- Cross beam of a small portal; a microscope focus unit hangs on its front.
- Datum: middle of the front face, y rearward, z up.
- Two columns, 12 mm thick, inner faces at x ±119. Each has a ledge at z -40, an upright face at y 14, and M6 threads at x ±125, z ±25.
- Focus unit: 20 N. Reckon, on the safe side, as if all of it hung at the tube, 94 mm ahead of the front face. M5 threads at (±34, ±25), holes for 4 mm pins at (±34, 0).
- Circuit board behind: M3 at (±95, ±34).
- Camera arm on top: M4 at x -68 and -52, y 7.5.
- The focus unit's nose should not sag more than 10 µm.
- 60 a year, indoors.

The weight hangs well forward, so twist matters more than bending. The moment is 20 x 94 = 1,880 N mm, half to each side. With an 80 x 15 mm section (J about 79,000 mm⁴) and some 78 mm free on each side, the beam turns about 0.00004 rad. That is 3 to 4 µm at the nose. A 10 mm plate would twist over three times as far and, on this reckoning, just miss the limit.

It is milled from aluminium flat bar. The ends are 14 mm thick and lie against the columns. The middle keeps 15 mm and so stands 1 mm in between them, with 0.15 mm a side. That places the beam sideways without pins.

The focus unit's screws pass through from behind, where a driver reaches them before the board goes on. Its two pins are pressed into the front, so the unit can come off and return to the same place.

The model, in CadQuery:

```python
"""Beam."""

import math
import cadquery as cq

BASE_Z = 46
BASE_T = 15
UPRIGHT_X = 119
UPRIGHT_T = 12
UPRIGHT_H = 269
BEAM_T = 15
BEAM_H = 80
BEAM_KEY = 1
BRIDGE_SCREW = 25
FOCUS_Z = 300
BODY_SCREW_X, BODY_SCREW_ZS = 34, (-35, 15)
ARM_XS = (-76, -44)
BOARD_HOLES = (95, 34)
PITCH = {2: 0.4, 3: 0.5, 4: 0.7, 5: 0.8, 6: 1, 10: 1.5}
CLEARANCE = {2: 2.4, 3: 3.4, 4: 4.5, 5: 5.5, 6: 6.6}
PRESS = -0.02
LEAD_IN = 0.3
DOWEL_L = {3: 10, 4: 12}  # half of it is pressed in


def tan(angle):
    return math.tan(math.radians(angle))


def both(size, middle=0):
    return middle - size, middle + size


def turned(*profile):
    """A body of revolution about z, from its (radius, z) corners."""
    return cq.Workplane("XZ").polyline(profile).close().revolve(360, (0, 0, 0), (0, 1, 0)).val()


def tapped(size, depth):
    r, end = (size - PITCH[size]) / 2, depth + 2 * PITCH[size]
    return turned(
        (0, 0), (size / 2, 0), (size / 2, -depth), (r, -depth), (r, -end), (0, -end - r / tan(59))
    )


def reamed(d, depth):
    r, end = (round(d) - 0.2) / 2, depth + 0.5
    return turned(
        (0, 0), (d / 2 + LEAD_IN, 0), (d / 2, -LEAD_IN), (d / 2, -depth),
        (r, -depth), (r, -end), (0, -end - r / tan(59)),
    )


def dowel_seat(d):
    return reamed(d + PRESS, DOWEL_L[d] / 2)


BASE_TOP = BASE_Z + BASE_T
BEAM_Z = BASE_TOP + UPRIGHT_H - BEAM_H / 2
BODY_Z = FOCUS_Z - BEAM_Z
BODY_SCREWS = [(x, BODY_Z + z) for x in both(BODY_SCREW_X) for z in BODY_SCREW_ZS]
BODY_DOWELS = [(x, BODY_Z + sum(BODY_SCREW_ZS) / 2) for x in both(BODY_SCREW_X)]
ARM_SCREWS = [(x, 0) for x in both(8, sum(ARM_XS) / 2)]

front = cq.Workplane("XZ")
back = cq.Workplane("ZX", origin=(0, BEAM_T, 0))
top = cq.Workplane("XY", origin=(0, BEAM_T / 2, BEAM_H / 2))

dowel_hole = dowel_seat(4)
board_hole = tapped(3, 7.5)
arm_hole = tapped(4, 10)

beam = (
    cq.Workplane("XY")
    .box(2 * (UPRIGHT_X + UPRIGHT_T), BEAM_T - BEAM_KEY, BEAM_H, centered=(True, False, True))
    # keys in between the uprights
    .union(
        cq.Workplane("XY").box(2 * (UPRIGHT_X - 0.15), BEAM_T, BEAM_H, centered=(True, False, True))
    )
)
beam = (
    beam.copyWorkplane(front)
    .rarray(2 * UPRIGHT_X + UPRIGHT_T, 2 * BRIDGE_SCREW, 2, 2)
    .hole(CLEARANCE[6])
)
beam = beam.copyWorkplane(front).pushPoints(BODY_SCREWS).hole(CLEARANCE[5])
beam = (
    beam.copyWorkplane(front)
    .pushPoints(BODY_DOWELS)
    .cutEach(lambda loc: dowel_hole.moved(loc), True)
)
beam = (
    beam.copyWorkplane(back)
    .rarray(2 * BOARD_HOLES[1], 2 * BOARD_HOLES[0], 2, 2)
    .cutEach(lambda loc: board_hole.moved(loc), True)
)
beam = (
    beam.copyWorkplane(top)
    .pushPoints(ARM_SCREWS)
    .cutEach(lambda loc: arm_hole.moved(loc), True)
)

result = beam
```
